Each end of a digging shaft carries a keyed aluminium hub, which one M6 screw in the shaft's end must clamp in place. Required is the piece between screw and hub.

- Shaft: 15 mm; its end lies 1 mm below the hub's face.
- Hub bore: 15 mm, opening to 16 mm at the face, with a 5 mm wide keyway.
- Access: a 20 mm round hole, 14 mm deep from the hub's face. Nothing may stand out of it.
- The screw's head is 6 mm high and sits on a lock washer 10.8 mm across and 1.8 mm thick.
- Clamping force: about 4 kN.
- Wet cleaning after runs in basalt dust.
- Four pieces a year.

The piece has to bridge the shaft's end and press only on the hub, inside a 20 mm hole. A plain disc 19 mm across does it, cut by laser from 304 stainless, which stands the cleaning.

It bears on the ring from 16 to 19 mm, about 75 mm² without the keyway. 4 kN then press on the aluminium with some 50 MPa, which it takes.

Between the lock washer's rim and that ring it bridges only 2.6 mm. I make it 4 mm thick, and the shear round the lock washer is 4000 / (π × 10.8 × 4), about 30 MPa. The stack of 4, 1.8 and 6 mm is 11.8 mm high and stays inside the 14 mm hole. The bore is 6.6 mm, the normal clearance for M6.

The part in build123d (millimetres):

```python
"""Dig washer."""

from functools import cache
from build123d import *

CUT = Mode.SUBTRACT
CLEAR = {3: 3.4, 4: 4.5, 5: 5.5, 6: 6.6, 8: 9}  # ISO 273 medium
END_WASHER_T, END_WASHER_D = 4, {8: 28, 6: 19}  # by the screw in the shaft's end


def discs(d, z0, z1, at=((0, 0),), mode=Mode.ADD, plane=Plane.XY):
    with BuildSketch(plane.offset(z0)) as sketch:
        with Locations(*at):
            Circle(d / 2)
    extrude(sketch.sketch, amount=z1 - z0, dir=plane.z_dir, mode=mode)


def holes(d, z0, z1, at=((0, 0),), plane=Plane.XY):
    discs(d, z0, z1, at, CUT, plane)


@cache
def make_end_washer(screw):
    with BuildPart() as washer:
        discs(END_WASHER_D[screw], 0, END_WASHER_T)
        holes(CLEAR[screw], 0, END_WASHER_T)
    return washer.part


result = make_end_washer(6)
```
